- Needed: 6,000 a year, two in each gauge.
- Holds the two plates of a small gear movement apart and locates the movement on its base.
- Datum: the front face of the rear plate.
- Rear plate: 1.5 mm thick, 2.0 mm hole, tight joint.
- Front plate: rear face at 4.8 mm, 1.5 mm thick, 2.0 mm hole, tight joint. A dial lies flat on its front, so nothing may stand proud.
- Base: directly behind the rear plate, with a 2.0 mm hole 2.2 mm deep. The movement must lift off it by hand.
- Hairspring, on one of the two: the tail of a strip 0.15 mm wide bends half round the pillar, 3.0 mm inside diameter. Its rear edge is at 1.6 mm and needs support there.

One turned 304 pin can space, join and locate, which saves separate dowels. It comes complete from bar in a collet.

The middle is 4.8 mm long between shoulders, and that length alone sets the plate gap. It is 3.0 mm thick where the hairspring wraps it. The first 1.6 mm is 3.5 mm thick, which makes a step for the strip to lie on while it is welded.

Both plate tenons are 2.02 mm, pressing into the 2.0 mm holes. The front one is 1.1 mm long and so stays 0.4 mm below the dial. At the rear, the pin passes through the plate and continues for 1.1 mm at 1.98 mm diameter, a sliding fit in the base. Small chamfers on both ends start the pin in its holes.

The model, in CadQuery:

```python
"""Pillar."""

import cadquery as cq

SLIP = 0.02
GRIP = 0.02
LEAD = 0.1
PLATE_T = 1.5
PILLAR_D = 3
PILLAR_FOOT_D = 3.5
PILLAR_L = 4.8
TENON_D = 2
TENON_L = 1.1
SPRING_H = 1.6

result = (
    cq.Workplane("XY", origin=(0, 0, -PLATE_T - TENON_L))
    .circle((TENON_D - SLIP) / 2)
    .extrude(TENON_L)
    .faces(">Z")
    .workplane()
    .circle((TENON_D + GRIP) / 2)
    .extrude(PLATE_T)
    .faces(">Z")
    .workplane()
    .circle(PILLAR_FOOT_D / 2)
    .extrude(SPRING_H)  # the hairspring's tail lies on this step
    .faces(">Z")
    .workplane()
    .circle(PILLAR_D / 2)
    .extrude(PILLAR_L - SPRING_H)
    .faces(">Z")
    .workplane()
    .circle((TENON_D + GRIP) / 2)
    .extrude(TENON_L)
    .faces("<Z or >Z")
    .edges()
    .chamfer(LEAD)
)
```
